- A robot carriage runs along a beam between two rubber buffers. This part on the carriage meets them at either end of the stroke.
- Datum: the outer face of the carriage's side plate, and the underside of a sensor plate that sticks out level above.
- Buffers are 40 mm in diameter, centred 130 mm out and 48 mm below the sensor plate. They face each other along the travel.
- A wheel track passes beneath, 30 to 70 mm out, its top 85 mm below the sensor plate. It must not be touched.
- Worst case: the loaded carriage runs in at full speed, 46 J, stopped in about 15 mm. The peak is about 6 kN, from either side.
- Both plates are steel and can be welded to. 12 a year.

A length of 70 × 20 mm flat bar in S235, sawn to 160 mm, does this job without drilling or milling.

The length puts its end 10 mm beyond the buffer's edge. The 70 mm height hangs from the sensor plate, covers the whole 40 mm buffer and leaves 15 mm above the wheel track. Both broad faces are plain, so the same bar stops the carriage in both directions.

Thickness follows from the blow. Standing alone, the bar would carry 6 kN × 130 mm at the side plate. Over 70 × 20² / 6 = 4,670 mm³ that is 167 MPa, below the 235 MPa yield. Its top edge is welded to the sensor plate as well, and that plate is very stiff in the direction of the blow, so the real stress is lower.

The part in CadQuery (millimetres):

```python
"""Striker. X = 0 is the side plate's outer face, and the bar reaches out along -X.
Y points up from the bar's lower edge, so the sensor plate's underside is at Y = 70. Z runs along the travel."""

import cadquery as cq

THICK = 20
STRIKER_Z = (2810, 2880)

result = cq.Workplane("XY").box(160, STRIKER_Z[1] - STRIKER_Z[0], THICK, centered=False).translate((-160, 0, 0))
```
